A camera ball tilts between two fixed carriers, with a motor on one side and a 6802 bearing (15 x 24 x 5 mm) on the other, and this shaft joins the bearing's inner ring to its carrier. From the carrier's face, which is 33.4 mm across inside its chamfer, the bearing begins 5 mm inward, flush with the turning frame that holds it; the carrier has a 14.2 mm hole on the axis and four 2.9 mm holes on a 26 mm circle. Two 2 mm cables with a rubber grommet must pass along the axis through an 8 mm way. The ball weighs 0.83 kg, so at 2.5 g this side carries about 10 N, over 180 degrees of slow tilting; 120 a year.

Ten newtons are nothing for a 15 mm shaft; the cables and the bearing decide its shape. An 8 mm bore runs right through and leaves 3.5 mm of wall under the bearing.

The journal is 15.01 mm in diameter, a light press fit, with a lead-in at its end. It stops against a 17.4 mm shoulder, small enough to touch only the inner ring. The shoulder is 1 mm long and keeps the flange clear of the turning frame.

The flange is 32 mm across and 4 mm thick, which fills the rest of the 5 mm gap. It is threaded M2.5 in four places, so the screws go in from the carrier's side once the ball hangs between the carriers. A 14 mm pilot, 1.5 mm high, centres it there.

Everything but the threads is round about one axis, so I turn it from 6061-T6 bar, 12 mm long in all.

The model, in FreeCAD:

```python
"""Idler shaft."""

import math
import FreeCAD as App
import Part
from FreeCAD import Vector


def polar(radius, angle):
    return (radius * math.cos(math.radians(angle)), radius * math.sin(math.radians(angle)))


def ring_of(diameter, start=45):
    return [polar(diameter / 2, start + 90 * k) for k in range(4)]


DRIVE_PILOT = 14
DRIVE_BORE = 8
ROTOR_BOLTS = 26
TILT_LEFT = (57, 63)
BEARING_BORE = 15
BEARING_GRIP = 0.01
TRUNNION_X = 68
IDLER_FLANGE, IDLER_T, IDLER_SHOULDER = 32, 4, 17.4


def make_idler_shaft():
    """Hollow, for the gimbal's cable. z = 0 is the face on the carrier."""
    r, seat = (BEARING_BORE + BEARING_GRIP) / 2, TILT_LEFT[1] - TRUNNION_X
    profile = [
        (DRIVE_BORE / 2, 1.5),
        (DRIVE_BORE / 2, seat - 5.5),
        (r - 0.4, seat - 5.5),
        (r, seat - 5.1),
        (r, seat),
        (IDLER_SHOULDER / 2, seat),
        (IDLER_SHOULDER / 2, -IDLER_T),
        (IDLER_FLANGE / 2, -IDLER_T),
        (IDLER_FLANGE / 2, 0),
        (DRIVE_PILOT / 2, 0),
        (DRIVE_PILOT / 2, 1.2),
        (DRIVE_PILOT / 2 - 0.3, 1.5),
    ]
    points = [Vector(x, 0, z) for x, z in profile]
    face = Part.Face(Part.makePolygon(points + points[:1]))
    shaft = face.revolve(Vector(0, 0, 0), Vector(0, 0, 1), 360)
    holes = [Part.makeCylinder(2.5 / 2, IDLER_T, Vector(x, y, -IDLER_T)) for x, y in ring_of(ROTOR_BOLTS)]
    return shaft.cut(holes)


result = make_idler_shaft()
Part.show(result)
```
